This part carries a fibre adapter in a panel. Lengths count forward from the front of the adapter's collar; heights count from its axis.

- Panel: cut-out 14.7 x 19.3 mm, sheet 1.5; fitted from behind, released by one finger under 30 N.
- Visible nose 14.5 x 16, centred on the axis, at most 10 ahead of the panel. Neighbours at 19 mm spacing.
- Adapter, entering from behind: collar 14.6 x 9.5; body 13.0 x 9.5 at the collar, 12.8 x 9.3 at its face, 12.2 ahead.
- A steel strap under the body, 3.4 to 7.4 ahead, reaches 4.75 below the axis.
- A spring tongue on each side, 3.5 high, spans 14.6 at rest, its tip 1.8 ahead. It must snap out, hold, and be reachable for release.
- Rearward pull on the adapter: 100 N, dry or damp.
- V-0; walls under 0.8 need a free-flowing resin.
- 200,000 a year.

The adapter needs an opening of 13.2 x 9.8 mm in a nose 14.5 wide, so the side walls come out just under 0.7. I mould the frame in unfilled PA6 V-0, which flows into them and lets a latch bend.

An inner wall 1.6 thick stops the collar and leaves the tongues 0.2 to snap out. They emerge in side slots 4.6 high, through which they can be pressed in. Ramped ribs above and below guide the body and lift the strap.

For the panel there is a fixed lug, 2 high, and a latch 12 wide and 1.6 thick, with a ridge 0.9 above the cut-out's edge. The ridge's face leans back 8 degrees, because a pull tilts it. I estimate 25 N to release it dry; the 100 N pull in damp nylon must be tested.

The mould parts at the shoulders and needs no slides: all gaps open to the front or the rear.

The part in FreeCAD (millimetres):

```python
"""Keystone frame. Origin: the middle of the front face."""

import FreeCAD as App
import Part
from FreeCAD import Vector
from math import radians, tan

DRAFT = 0.5
CORNER_R, EDGE_R = 0.5, 0.2
NOSE_W, NOSE_H, NOSE_L = 14.5, 16, 10
BODY_W, BODY_L = 16.8, 10
FRAME_L = NOSE_L + BODY_L
SIDE_SLOT_H = 4.6
CUT_OUT_H = 19.3
PANEL_GAP = 1.7  # from the shoulders to ridge and lug
CATCH_Y = NOSE_L - PANEL_GAP
LATCH_W, LATCH_TIP_Y = 12, 6.3  # the tip passes under the cut-out's edge as the frame swings in
TRACK_TOP, TIP_UNDER, TIP_TOP, RIDGE_TOP = 8, 9.7, 10.7, 12.2  # above the axis
LATCH_TOP = CUT_OUT_H - NOSE_H / 2
RIDGE_LAND, RIDGE_RAKE = 0.2, 8  # its face leans back by the degrees that a pull tilts it
RIDGE_FOOT_Y = CATCH_Y - (RIDGE_TOP - LATCH_TOP) * tan(radians(RIDGE_RAKE))
LATCH_ROOT_Y, LATCH_ROOT_R = 17, 0.6
LUG_W, LUG_L, LUG_H, LUG_LAND = 10, 2.4, 2, 0.8  # higher than the latch can give
WALL_BACK, WALL_T, HOLE_W, HOLE_H = 11.7, 1.6, 13.2, 9.8  # the wall that the adapter clips to
HOLLOW_W, HOLLOW_H = 14.9, 12
CORING_W, ROOF_T, FLOOR_T, FACE_T = 12, 1.5, 1.1, 1.2
RIB_T, RIB_PITCH, RIB_LEAD, RIB_RAMP = 1.2, 4.4, 0.5, 30  # ramp in degrees
TOL = 1e-4  # for picking edges


def lean(length, draft=DRAFT):
    """What a drafted wall gains over a length."""
    return length * tan(radians(draft))


def forward(shape, y, z=0):
    """A shape that stands on the XY plane, laid down to face the front from y."""
    shape.Placement = App.Placement(Vector(0, y, z), App.Rotation(Vector(1, 0, 0), 90))
    return shape


def backward(shape, y, x=0):
    """The same, facing the rear."""
    shape.Placement = App.Placement(Vector(x, y, 0), App.Rotation(Vector(1, 0, 0), -90))
    return shape


def polygon(points):
    """A face within a closed line through the points."""
    return Part.Face(Part.makePolygon(points + points[:1]))


def profile(points, width):
    """A profile seen along X, extruded to a width about the middle."""
    return polygon([Vector(-width / 2, y, z) for y, z in points]).extrude(Vector(width, 0, 0))


def outline(width, height, radius, z):
    """A rectangle about the Z axis, with rounded corners if it has a radius."""
    x, y = width / 2 - radius, height / 2 - radius
    corners = [Vector(x, y, z), Vector(-x, y, z), Vector(-x, -y, z), Vector(x, -y, z)]
    if radius == 0:
        return Part.makePolygon(corners + corners[:1])
    arcs = [
        Part.makeCircle(radius, corner, Vector(0, 0, 1), 90 * i, 90 * (i + 1))
        for i, corner in enumerate(corners)
    ]
    edges = []
    for i, arc in enumerate(arcs):
        edges += [Part.makeLine(arcs[i - 1].Vertexes[-1].Point, arc.Vertexes[0].Point), arc]
    return Part.Wire(edges)


def drafted(width, height, length, radius=0, draft=DRAFT):
    """A block that stands on the XY plane and narrows upward."""
    gain = lean(length, draft)
    foot = outline(width, height, radius, 0)
    head = outline(width - 2 * gain, height - 2 * gain, max(radius - gain, 0), length)
    return Part.makeLoft([foot, head], True, True)


def fillet(shape, radius, wanted):
    """Fillets the edges whose centres are wanted."""
    return shape.makeFillet(radius, [e for e in shape.Edges if wanted(e.CenterOfMass)])


def latch_plan():
    """The latch from above: widest at the shoulders, where the mould parts."""
    half = LATCH_W / 2
    front, rear = half - lean(NOSE_L), half - lean(BODY_L)
    return polygon([
        Vector(-front, 0, 0), Vector(front, 0, 0), Vector(half, NOSE_L, 0),
        Vector(rear, FRAME_L, 0), Vector(-rear, FRAME_L, 0), Vector(-half, NOSE_L, 0),
    ])


def latch_gap():
    """The gap between the latch and the track beneath it, seen along X. It widens to the front, the way the mould opens."""
    gap = profile([
        (0, TRACK_TOP), (LATCH_ROOT_Y, TRACK_TOP + lean(LATCH_ROOT_Y)),
        (LATCH_ROOT_Y, TIP_UNDER - lean(LATCH_ROOT_Y - LATCH_TIP_Y)), (0, TIP_UNDER + lean(LATCH_TIP_Y)),
    ], BODY_W)
    return fillet(gap, LATCH_ROOT_R, lambda c: abs(c.x) < TOL and c.y > LATCH_ROOT_Y - TOL)


def frame_hollow():
    """The room inside the frame, open to the rear."""
    gain = 2 * lean(FRAME_L - WALL_BACK)
    # Coring; the roof is thicker than the floor, to carry the latch
    hollow = forward(
        drafted(CORING_W, NOSE_H - FLOOR_T - ROOF_T, FRAME_L - FACE_T, CORNER_R),
        FRAME_L, (FLOOR_T - ROOF_T) / 2,
    )
    hollow = fillet(hollow, EDGE_R, lambda c: c.y < FACE_T + TOL)
    # Way for the adapter's collar; the corners left above it stiffen the latch's root
    hollow = hollow.fuse(forward(
        drafted(HOLLOW_W, HOLLOW_H, FRAME_L - WALL_BACK, CORNER_R),
        FRAME_L, FLOOR_T + (HOLLOW_H - NOSE_H) / 2,
    ))
    # Ribs above and below guide the adapter and stiffen the latch's root
    for x in (-RIB_PITCH / 2, RIB_PITCH / 2):
        hollow = hollow.cut(backward(drafted(RIB_T, NOSE_H, FRAME_L), 0, x))
    hollow = hollow.fuse(forward(drafted(HOLE_W + gain, HOLE_H + gain, FRAME_L, CORNER_R), FRAME_L))
    # The ribs' ramped ends lift the adapter's strap as it enters
    ramps = drafted(2 * RIB_PITCH, HOLE_H + gain + 2 * RIB_LEAD, 2 * RIB_LEAD, draft=RIB_RAMP)
    return hollow.fuse(forward(ramps, FRAME_L)).removeSplitter()


top = NOSE_H / 2
latch = profile([  # with the low track beneath it
    (0, top - CORNER_R), (FRAME_L, top - CORNER_R), (FRAME_L, LATCH_TOP - lean(FRAME_L - CATCH_Y)),
    (RIDGE_FOOT_Y, LATCH_TOP), (CATCH_Y, RIDGE_TOP), (CATCH_Y - RIDGE_LAND, RIDGE_TOP),
    (LATCH_TIP_Y, TIP_TOP), (LATCH_TIP_Y, top + CORNER_R), (0, top + CORNER_R),
], BODY_W)
latch = fillet(latch, EDGE_R, lambda c: abs(c.x) < TOL and c.y > FRAME_L - TOL and c.z > top)
latch = latch.common(latch_plan().extrude(Vector(0, 0, NOSE_H))).cut(latch_gap())

nose = forward(drafted(NOSE_W, NOSE_H, NOSE_L, CORNER_R), NOSE_L)
nose = fillet(nose, EDGE_R, lambda c: c.y < TOL)
body = backward(drafted(BODY_W, NOSE_H, BODY_L, CORNER_R), NOSE_L)
body = fillet(body, EDGE_R, lambda c: c.y > FRAME_L - TOL)
frame = nose.fuse(body).removeSplitter()
frame = frame.fuse(latch)
# Fixed lug, and the seat for the panel's lower edge
frame = frame.fuse(profile([
    (CATCH_Y - LUG_L, CORNER_R - top), (CATCH_Y - LUG_L, -top), (CATCH_Y - LUG_LAND, -top - LUG_H),
    (CATCH_Y, -top - LUG_H), (CATCH_Y, -top), (NOSE_L, -top), (NOSE_L, CORNER_R - top),
], LUG_W)).removeSplitter()
# Side slots, which notch the shoulders; the adapter's tongues bear on their ends
frame = frame.cut(backward(drafted(BODY_W + 2 * CORNER_R, SIDE_SLOT_H, WALL_BACK - WALL_T), 0))
frame = frame.cut(frame_hollow())

result = frame.removeSplitter()
Part.show(result)
```
